- Carries a video microscope on the moving table of a focus stage.
- Datum: microscope axis; z 0 is the underside of its Ø42 collar, z up along the tube.
- Microscope: 640 g with camera. Under the collar the tube is Ø40 for 16 mm, then Ø35.
- Stage table: its face is 62 mm behind the axis, with M4 threads, 7 mm deep, at x ±12, z −26 and −52.
- The stage's gear box starts at z 23 and stands 6 mm proud of the table. Focus travel is ±6 mm.
- The axis leans 36.5° from vertical.
- The tube must be free to turn for alignment, then lock.
- 30 stations a year, one each.

The microscope has a collar, so the clamp can carry it as a shelf does: the collar rests on top, and a single M4 set screw from the side stops it from turning. No split ring is needed.

The clamp is an angle, milled from solid 6061 so that bore and foot stay square to each other. Its upper plate is 10 mm thick and 60 mm wide, bored 40.03 mm. It fits within the tube's 16 mm seat and leaves 10 mm of wall for the set screw's thread.

The foot, 8 mm thick, runs down the table to z −66 and takes four M4 screws with their heads sunk 4 mm. They go in before the tube does. The load is small, at most 6.3 N × 62 mm = 0.39 N m.

At the top of the focus travel the plate is still 17 mm below the gear box.

The model, in CadQuery:

```python
"""Scope clamp. x and y start at the microscope's axis, y toward the stage; the collar's underside, z 0 in the brief, is z 270 here."""

import cadquery as cq

CLEAR = {2: 2.4, 2.5: 2.9, 3: 3.4, 4: 4.5, 5: 5.5, 6: 6.6, 8: 9, 10: 11}
SINK = {2: 4.4, 3: 6.2, 4: 8.2, 5: 9.5, 6: 11, 8: 14.5}  # counterbores
SLIP = 0.03
LEAD_IN = 0.5
SCOPE_D = 40
CLAMP_Z, CLAMP_T, CLAMP_W, CLAMP_FRONT, CLAMP_FOOT, CLAMP_SCREWS = 260, 10, 60, -27, (54, 62, 204), (12, 218, 244)
BOTH = (-1, 1)

CLAMP_HOLES = [(s * CLAMP_SCREWS[0], z) for s in BOTH for z in CLAMP_SCREWS[1:]]

w = CLAMP_W / 2
plate = (
    cq.Workplane("XY", origin=(0, 0, CLAMP_Z))
    .moveTo(0, (CLAMP_FRONT + CLAMP_FOOT[1]) / 2)
    .rect(CLAMP_W, CLAMP_FOOT[1] - CLAMP_FRONT)
    .extrude(CLAMP_T)
    .edges("|Z and <Y")
    .fillet(8)
)
foot = (
    cq.Workplane("XZ", origin=(0, CLAMP_FOOT[1], 0))
    .polyline([
        (-w, CLAMP_Z),
        (w, CLAMP_Z),
        (w - 8, CLAMP_Z - 22),
        (w - 8, CLAMP_FOOT[2]),
        (8 - w, CLAMP_FOOT[2]),
        (8 - w, CLAMP_Z - 22),
    ])
    .close()
    .extrude(CLAMP_FOOT[1] - CLAMP_FOOT[0])
    .edges("|Y and <Z")
    .fillet(6)
)

# A fitting bore with its lead-in.
bore_d = SCOPE_D + SLIP
clamp = (
    plate.union(foot)
    .copyWorkplane(cq.Workplane("XY", origin=(0, 0, CLAMP_Z + CLAMP_T)))
    .cskHole(bore_d, bore_d + 2 * LEAD_IN, 90)
    .copyWorkplane(cq.Workplane("YZ", origin=(w, 0, CLAMP_Z + CLAMP_T / 2)))
    .hole(4, w)
    .copyWorkplane(cq.Workplane("XZ", origin=(0, CLAMP_FOOT[0], 0)))
    .pushPoints(CLAMP_HOLES)
    .cboreHole(CLEAR[4], SINK[4], 4)
)

result = clamp
```
